A soft silicone neck is pushed over a barbed stem, and this part keeps the neck from swelling so that the barb cannot pull through. Taking the lower face of the neck's groove as zero, the groove is 10.8 mm across and 2.1 mm high with 0.5 mm corner radii; above it sits a soft collar 15 mm across and 2.4 mm high, which must be drawn through the part at assembly and beyond which nothing may stand out. The rubber presses outward with about 0.8 MPa when the barb is pulled with the full load of 8.6 N, the air is at 0 to 70 °C, goods at 150 °C come as near as 5.5 mm below, and 200,000 pieces a year must be cheap.

The outward pressure calls for a closed hoop, since a split one would open. Injection-moulded PA6, good to 100 °C, stands the air's temperature and suits the price; the heat from the goods is to be tested.

The ring fills the groove: 10.8 mm bore, 2.1 mm high and 14.4 mm outside. The hoop force is 0.8 × 5.4 × 2.1 = 9 N on a section of about 3.4 mm², or 2.7 MPa, which is light for polyamide.

The collar has to squeeze through, so the lower end of the bore has a 0.8 mm lead-in at 45°, and the bore's edges are rounded to 0.5 mm so that they do not cut the rubber.

The bore widens downward by 1° to leave its core pin. The mould parts on the crest of a rim 0.1 mm proud near the lower edge. That makes the ring 14.6 mm at its widest, still inside the collar.

The model, in build123d:

```python
"""Neck ring."""

import math
from build123d import *

GROOVE_D = 10.8  # the neck inside the ring, which backs the bore against the stem's barb
GROOVE_H = 2.1
GROOVE_R = 0.5  # no notch where the collar is pulled through the ring
RING_D = 14.4
RING_RIM_H = 0.3  # a fine rim round the lower edge, on whose crest the mould parts
RING_RIM_W = 0.1
RING_BLEND_R = 0.25
RING_EDGE_R = 0.1
RING_LEAD = 0.8  # a cone of 45 degrees that gathers the collar into the bore
RING_BORE_R = GROOVE_R  # no edge to cut the rubber
RING_DRAFT = 1
RING_RIM_R = RING_D / 2 + RING_RIM_W


def half_section(corners):
    """A sketch on the XZ plane through corners of (radius, height, rounding)."""
    with BuildSketch(Plane.XZ) as sketch:
        Polygon(*[(r, z) for r, z, _ in corners], align=None)
        for r, z, rounding in corners:
            if rounding:
                fillet(sketch.vertices().sort_by_distance((r, z, 0))[0], rounding)
    return sketch.sketch


lean = math.tan(math.radians(RING_DRAFT))
above, below = lean * (GROOVE_H - RING_RIM_H), lean * RING_RIM_H
corners = [
    (GROOVE_D / 2 + lean * (GROOVE_H - RING_LEAD), RING_LEAD, RING_BORE_R),
    (GROOVE_D / 2 + RING_LEAD, 0, RING_BORE_R),
    (RING_RIM_R - below, 0, RING_EDGE_R),
    (RING_RIM_R, RING_RIM_H, 0),
    (RING_D / 2, RING_RIM_H + RING_RIM_W, RING_BLEND_R),
    (RING_D / 2 - above, GROOVE_H, RING_EDGE_R),
    (GROOVE_D / 2, GROOVE_H, RING_BORE_R),
]
with BuildPart() as ring:
    revolve(half_section(corners), Axis.Z)

result = ring.part
```
